Fixed under a mower's sliding motor cup, this part keeps feet and stones away from the blades at the sides and lets standing grass in at front and rear. Heights are from the blades, which sweep 160 mm at 25 m/s and ride 25 to 45 mm above the lawn: the cup's underside is at 28, with a collar of 26.8 mm down to 20; four steel sleeves, 6 mm outside, on a 36 mm circle, at 45° to the direction of travel, span 24 to 31 and take M4 screws with 9 mm washers; a rubber flange between radii of 23.5 and 31.5 mm needs a gap of 1.6 mm under the cup; the disc's bosses reach 11.4 at a radius of 59, and a chassis wall stands 94 mm behind the axis. It gets wet clippings and knocks, and 30,000 are made a year.

Stones and roots will strike it, so toughness counts more than stiffness: polypropylene, moulded in two plates.

The middle is 4 mm thick and lies against the cup. Outside a radius of 23 mm its top steps down by 1.6 mm, which sets the squeeze of the rubber flange. Holes of 6.1 mm fit over the sleeves, so the screws clamp steel.

From there the skin slopes down and out to a hem of 88.8 mm radius. That leaves the blades about 6 mm inside, and the chassis wall at least 5 mm outside.

On each side the hem runs 8 mm below the blades over an arc of some 100°. At the lowest setting it still clears the lawn by 17 mm. Between these guards the edge stays 3 mm above the blades, so grass up to 3 mm taller than the cut reaches them upright. The edge bends taller grass forward, and the blades then leave it longer. There the part misses its need: the edge must rise to 10 mm above the blades, which still leaves a lip of 3 mm under the skin to stiffen the rim. Grass taller than that is mown at a higher setting first. Those openings are the weak side for safety, the more so once they are raised, and rely on the mower's body to keep feet at a distance.

The model, in build123d:

```python
"""Shield. The blades lie at z = 44, and the mower's nose points to -x."""

import math
from build123d import *

DECK_Z = 9  # the ground under the mower
GASKET_SET = 1.6
CUT_HEIGHT = 35
BLADE_Z = DECK_Z + CUT_HEIGHT
CUP_Z = (72, 146)
CUP_FLOOR = 3
CUP_SCREW_R = 18
SHIELD_R, GUARD_Z, GUARD_ANGLE = 88, BLADE_Z - 8, 50  # the guards reach below the blades, so far to the front and rear of each side
LIMITER = (4.3, 6, 7)


def polar(radius, angle):
    return radius * math.cos(math.radians(angle)), radius * math.sin(math.radians(angle))


def ring_of(radius, count, first=0, x=0):
    return [(x + (p := polar(radius, first + 360 * k / count))[0], p[1]) for k in range(count)]


def oblong(x0, x1, y0, y1, r=0):
    return [(x0, y0, r), (x1, y0, r), (x1, y1, r), (x0, y1, r)]


def outline(corners, z=0, inset=0):
    """A level face through corners (u, v) or (u, v, radius), set in by inset."""
    points = [Vector(c[0], c[1], z) for c in corners]
    hand = math.copysign(1, sum(a.cross(b).Z for a, b in zip(points, points[1:] + points[:1])))
    runs = []
    for k, corner in enumerate(corners):
        come, go = (points[k] - points[k - 1]).normalized(), (points[(k + 1) % len(points)] - points[k]).normalized()
        turn = math.atan2(come.cross(go).Z, come.dot(go))
        left = Vector(-(come + go).Y, (come + go).X, 0).normalized()
        at = points[k] + left * (hand * inset / math.cos(turn / 2))
        if len(corner) > 2 and corner[2]:
            r = max(corner[2] - inset * hand * math.copysign(1, turn), 0.3)
            reach = r * abs(math.tan(turn / 2))
            runs.append((at - come * reach, at + left * math.copysign(r / math.cos(turn / 2) - r, turn), at + go * reach))
        else:
            runs.append((at,))
    edges = []
    for run, onward in zip(runs, runs[1:] + runs[:1]):
        edges += ([Edge.make_three_point_arc(*run)] if len(run) > 1 else []) + [Edge.make_line(run[-1], onward[0])]
    return Face(Wire(edges))


def between(*faces):
    return Solid.make_loft([face.outer_wire() for face in faces], ruled=True)


def block(corners, *levels):
    """A solid through the outline at each (z, inset)."""
    return between(*(outline(corners, z, inset) for z, inset in levels))


def section(corners):
    """A face on the xz plane through (radius, z), to revolve."""
    return Plane.XZ * outline(corners)


SHIELD_UNDER = CUP_Z[0] + CUP_FLOOR - LIMITER[2]

top, seat, gap = CUP_Z[0], CUP_Z[0] - GASKET_SET, polar(SHIELD_R, GUARD_ANGLE)[0]
upper = [(13.6, top - 0.8), (14.4, top), (23, top), (23.1, seat), (38, seat, 3), (47, 63.5, 5), (SHIELD_R - 1, 59.5, 6), (SHIELD_R + 0.8, GUARD_Z)]
lower = [(SHIELD_R - 1.4, GUARD_Z), (SHIELD_R - 3, 57.3, 4), (46.2, 61.2, 7), (37.2, SHIELD_UNDER, 1), (13.7, SHIELD_UNDER)]
with BuildPart() as shield:
    revolve(section(upper + lower), Axis.Z)
    add(block(oblong(-100, 100, -gap, gap), (BLADE_Z + 3, 0), (GUARD_Z - 1, -3)), mode=Mode.SUBTRACT)  # the grass passes at the front and the rear
    with Locations(*[(x, y, top) for x, y in ring_of(CUP_SCREW_R, 4, 45)]):
        Hole(LIMITER[1] / 2 + 0.05)

result = shield.part
```
